When a breaker opens, a lever strikes an oil damper that must take up 28 J within 12 mm. Design its moving part. Heights count from the floor of the damper's barrel.
- The bore widens from 32.2 mm at the floor to 33.5 mm at 28 mm up.
- A screwed cap reaches from 31 to 48 mm up. It guides and seals a 16 mm rod, and its lower end, where the bore is countersunk to 18 mm, stops the part at the top of the stroke.
- The lever strikes the rod's end 63 mm up and comes to rest at 51 mm, with the part on the floor. This height sets the contact gap.
- A return spring, 14.4 mm outside and 11.2 mm long when solid, stands on the floor on the axis.
- Oil pressure peaks at 50 bar.
- Air must escape from below at filling.
- -40 to +40 °C, 10,000 strokes; 800 a year.

Rod and piston are one turned piece, 51 mm long, since that length sets the contact gap. The steel is 16MnCr5, case-hardened against the lever's blows and the seal's rubbing; the rod is ground. Strength is no concern: 50 bar on the 32 mm head is 4.0 kN, or 20 MPa in the rod.

The head's rim has 0.4 mm of radial gap at the top of the stroke and 0.12 mm at the floor. The oil's way narrows as the piston slows, which keeps the force even.

A 22 mm collar reaches 19 mm up from the piston's base and meets the cap at the top of the stroke. The pocket below is 16 mm wide and 14 mm deep, so the spring fits in it without going solid when the piston is down.

A 2 mm cross hole leads from the pocket to the space above the head. It meters oil, and lies just under the pocket's ceiling, where air would be trapped. The head's underside is bevelled by 1 mm, so only its inner ring touches the floor.

The model, in build123d:

```python
"""Damper piston. The return spring stands in its pocket; the cross hole meters the oil, and lets the air out at filling.
z = 0 is the piston's base, which lies on the barrel's floor at the end of the stroke; PISTON_Z and DAMPER_H count from the damper's underside, 5 mm below that floor."""

from math import cos, dist, radians, sin
from build123d import *

def polar(radius, angle, centre=(0, 0)):
    return centre[0] + radius * cos(radians(angle)), centre[1] + radius * sin(radians(angle))


PLAY = 0.05  # running fit, off the shaft
DAMPER_STROKE = 12
DAMPER_FOOT_T = 5
PISTON_D, PISTON_RIM, PISTON_T, PISTON_COLLAR_D, PISTON_COLLAR, PISTON_ROD_D, PISTON_PROUD = 32, 1, 7, 22, 19, 16, 3
PISTON_POCKET_D, PISTON_POCKET, PISTON_ROUND, ORIFICE = 16, 14, 0.8, 2
PISTON_Z = DAMPER_FOOT_T + DAMPER_STROKE
DAMPER_CAP_HEAD = 6
DAMPER_CAP_L = 11
DAMPER_H = PISTON_Z + PISTON_COLLAR + DAMPER_CAP_L
PISTON_L = DAMPER_H + DAMPER_CAP_HEAD + PISTON_PROUD - DAMPER_FOOT_T


def outline(points, plane=Plane.XY):
    """A closed sketch through (u, v) or (u, v, corner radius)."""
    flat = list(dict.fromkeys(p[:2] for p in points))
    if sum(a[0] * b[1] - a[1] * b[0] for a, b in zip(flat, flat[1:] + flat[:1])) < 0:
        flat.reverse()
    with BuildSketch() as sketch:
        Polygon(*flat, align=None)
        for radius in sorted({p[2] for p in points if len(p) > 2}):
            fillet([v for v in sketch.vertices() if any(p[2:] == (radius,) and dist(p[:2], (v.X, v.Y)) < 1e-4 for p in points)], radius)
    return plane * sketch.sketch


def half_section(points):
    """A sketch through (radius, z) or (radius, z, corner radius), to revolve about z."""
    return outline(points, Plane.XZ)


def cross_hole(diameter, z, angle=90, length=60):
    """Drills the open part right through, across its axis."""
    with Locations(Plane((0, 0, z), z_dir=(*polar(1, angle), 0))):
        Cylinder(diameter / 2, length, mode=Mode.SUBTRACT)


def damper_piston_section(rod_d=PISTON_ROD_D - PLAY):
    pocket, head, collar, rod = PISTON_POCKET_D / 2, PISTON_D / 2, PISTON_COLLAR_D / 2, rod_d / 2
    steps = [(head, PISTON_T), (collar, PISTON_T), (collar, PISTON_COLLAR), (rod, PISTON_COLLAR), (rod, PISTON_L)]
    return half_section([(0, PISTON_POCKET), (pocket, PISTON_POCKET, PISTON_ROUND), (pocket, 0), (collar, 0), (head, PISTON_RIM),
                         *[(*step, PISTON_ROUND) for step in steps], (0, PISTON_L)])


with BuildPart() as piston:
    revolve(damper_piston_section())
    cross_hole(ORIFICE, PISTON_POCKET - ORIFICE / 2 - 1)

result = piston.part
```
